This sheet carries the mesh air intake on the side of a mower's engine hood. When a branch crushes the mesh, sheet and mesh are changed together and the hood stays.

- Datum: x forward, z up from the ground, in mm.
- It lies flat on the hood's side, which ends at x = 66 in front.
- The intake's thin rim is welded on its outside, with corners at (-518, 806), (-568, 525), (41, 709) and (-11, 825). Air must pass through behind it.
- Above it hang the skirts of two lids that lift off. Their lower edge runs (-505, 845), (-227, 842), (0, 839), (16, 814), (66, 814). Keep 3 clear.
- The hood has 5.3 rivet holes at (-745, 797), (-650, 612), (-592, 548), (-565, 818) and (-270, 828), and an M6 screw passes at (44, 780).
- Hot air, rain, branches. 120 a year, for left and right.

Welding thin mesh straight to the hood would tie a part that gets crushed to one that doesn't. A separate flat sheet, held by five rivets that can be drilled out, avoids that. It is 2 mm DC01, laser-cut, and being flat it fits either side.

The outline leaves 10 mm or more round the intake's rim for the weld. Its top edge steps down at the front and follows the lids' skirts with a gap of 4 to 8 mm, so both lids lift off while the sheet stays. To the rear it runs out to x = -775, past the last rivet. The corners are rounded to 6 mm.

The air window lies 22 mm inside the rim, which keeps the weld away from the cut edge. At (44, 780) a 6.6 mm hole lets the hood's own M6 screw clamp the sheet's front end as well.

The part in FreeCAD (millimetres):

```python
"""Hood inset."""

import math

import FreeCAD as App
import Part
from FreeCAD import Vector

CLEAR = {3: 3.4, 4: 4.5, 6: 6.6, 8: 9, 10: 11, 12: 13.5, 14: 15.5, 16: 17.5}
PANEL_T = 2
PANEL_RIVET_HOLE = 5.3
SHELF_X = (-610, 66)
BULKHEAD_X = SHELF_X[1]
BULKHEAD_SCREWS = [(44, 570), (44, 780)]
INSET_OUTLINE = [(-775, 812), (-650, 572), (-575, 508), (BULKHEAD_X, 700), (BULKHEAD_X, 810), (12, 810), (-4, 835), (-600, 838)]
INSET_RIVETS = [(-745, 797), (-650, 612), (-592, 548), (-565, 818), (-270, 828)]
INTAKE_FACE = [(-490, 765), (-520, 597), (-64, 735), (-84, 780)]
INTAKE_SPREAD = (35, 55, 85, 42)


def side(spot, y=0):
    """A point of the side view, at y."""
    return Vector(spot[0], y, spot[1])


def rounded(points, radius):
    """A flat polygon face with its corners rounded."""
    arcs = []
    for k, p in enumerate(points):
        u = (points[k - 1] - p).normalize()
        v = (points(k + 1) if callable(points) else points[(k + 1) % len(points)]) - p
        v.normalize()
        half = u.getAngle(v) / 2
        reach = radius / math.tan(half)
        middle = p + (u + v).normalize() * (radius / math.sin(half) - radius)
        arcs.append((p + u * reach, middle, p + v * reach))
    edges = []
    for arc, following in zip(arcs, arcs[1:] + arcs[:1]):
        edges.append(Part.Arc(*arc).toShape())
        edges.append(Part.LineSegment(arc[2], following[0]).toShape())
    return Part.Face(Part.Wire(edges))


def holes(d, *spots):
    return [Part.makeCylinder(d / 2, 2 * PANEL_T, side(p, -PANEL_T), Vector(0, 1, 0)) for p in spots]


def moved_edges(points, distances):
    """A flat polygon with each edge moved inward by its distance."""
    normal = sum((a.cross(b) for a, b in zip(points, points[1:] + points[:1])), Vector()).normalize()
    inward = [normal.cross((b - a).normalize()) for a, b in zip(points, points[1:] + points[:1])]
    corners = []
    for k, p in enumerate(points):
        m, n, a, b = inward[k - 1], inward[k], distances[k - 1], distances[k]
        c = m.dot(n)
        corners.append(p + (m * (a - b * c) + n * (b - a * c)) * (1 / (1 - c * c)))
    return corners


def intake_rim(y=0):
    return moved_edges([side(p, y) for p in INTAKE_FACE], [-s for s in INTAKE_SPREAD])


def intake_window():
    face = rounded(moved_edges(intake_rim(-PANEL_T), [22] * 4), 12)
    return face.extrude(Vector(0, 2 * PANEL_T, 0))


panel = rounded([side(p, -PANEL_T / 2) for p in INSET_OUTLINE], 6).extrude(Vector(0, PANEL_T, 0))
panel = panel.cut(intake_window())
for hole in holes(PANEL_RIVET_HOLE, *INSET_RIVETS) + holes(CLEAR[6], BULKHEAD_SCREWS[1]):
    panel = panel.cut(hole)

result = panel
Part.show(result)
```
